The lift motors on our spraying drone run hot in a hover, and we want the turning rotor itself to pull air up through the coils. Please design a piece for the top of the motor's bell that does this and keeps falling spray out of the openings.

From the bell's flat crown, 104 mm across: a boss 42 mm in diameter rises in the middle. Eight 20 mm holes stand on a 36 mm radius and open to the coils. There are M3 threads at 28 mm on each side of the axis. The propeller's hub turns with the bell and reaches out over it, 5 mm above the crown, so nothing may stand higher. It turns at up to 2,700 rpm, either way round depending on the motor, and the same piece has to serve both. 2,000 a year.

Since it has to work in both directions, the vanes are straight and radial. There are sixteen, 1.2 mm thick and 3 mm high, from a radius of 34 mm out to 50.5. They throw air out of a 3 mm slot all round the rim, and that draws more up through the eight holes.

A 1.5 mm roof covers holes and vanes, so spray from above can't fall in. With the slot it makes 4.5 mm, half a millimetre under the hub. An inner ring fits round the boss with 0.15 mm at each side; it centres the piece and closes the roof's inner edge.

The two screws sit in bosses, with their seats only 2 mm above the crown. An M3 button head then ends at 3.65 mm, below the roof's top.

Vanes, ring and bosses all point one way and carry draft, so a simple two-part mould makes it in PA6-GF30, stiff and light enough for the speed.

The model, in FreeCAD:

```python
"""Fan cover. z from the bell's crown, on which its vanes stand; its two screws lie under the propeller's hub."""

import FreeCAD as App
import Part
from FreeCAD import Vector

BELL_D = 104
BELL_BOSS_D = 42
FAN_SLOT, FAN_WALL = 3, 1.5  # the cover over the bell is a radial fan: it draws air up through the coils, and throws it out of the slot at its rim
FAN_VANES, FAN_VANE, FAN_EYE, FAN_SCREWS, FAN_SEAT = 16, 1.2, 34, [(-28, 0), (28, 0)], 2
BOSS_D = 10
CLEAR = {3: 3.4, 4: 4.5, 5: 5.5, 6: 6.6, 8: 9}
UP = Vector(0, 0, 1)


def rectangle(x0, x1, y0, y1):
    return [(x0, y0), (x1, y0), (x1, y1), (x0, y1)]


def drafted(x0, x1, y0, y1, *levels):
    """A solid through one rectangle at several levels (height, how far it has moved in there)."""
    wires = []
    for z, by in levels:
        points = [Vector(x, y, z) for x, y in rectangle(x0 + by, x1 - by, y0 + by, y1 - by)]
        wires.append(Part.makePolygon(points + points[:1]))
    return Part.makeLoft(wires, True, True)


def turned(profile):
    """A solid of revolution from corners (radius, place along the axis)."""
    points = [Vector(r, 0, z) for r, z in profile]
    face = Part.Face(Part.makePolygon(points + points[:1]))
    return face.revolve(Vector(0, 0, 0), UP, 360)


def post(at, *steps):
    """An upright round boss or pin at (x, y), through steps (diameter, height)."""
    profile = [(0, steps[0][1]), *((d / 2, z) for d, z in steps), (0, steps[-1][1])]
    return turned(profile).translated(Vector(*at, 0))


eye, rim, top = BELL_BOSS_D / 2 + 0.15, BELL_D / 2, FAN_SLOT + FAN_WALL
cover = turned([(eye + 0.4, 0), (eye + FAN_WALL, 0), (eye + FAN_WALL + 0.1, FAN_SLOT), (rim, FAN_SLOT), (rim - 0.1, top - 0.7), (rim - 2.5, top), (eye, top), (eye, FAN_SLOT), (eye + 0.05, 0.5)])
vane = drafted(FAN_EYE, rim - 1.5, -FAN_VANE / 2, FAN_VANE / 2, (0, 0.05), (FAN_SLOT, 0))
vanes = [vane.rotated(Vector(0, 0, 0), UP, i * 360 / FAN_VANES) for i in range(FAN_VANES)]
bosses = [post(at, (BOSS_D - 1.2, 0), (BOSS_D - 1, FAN_SLOT)) for at in FAN_SCREWS]
cover = cover.multiFuse(vanes + bosses).removeSplitter()
for at in FAN_SCREWS:
    cover = cover.cut(post(at, (CLEAR[3], 0), (CLEAR[3], FAN_SEAT), (6.1, FAN_SEAT), (6.2, top)))

result = cover
Part.show(result)
```
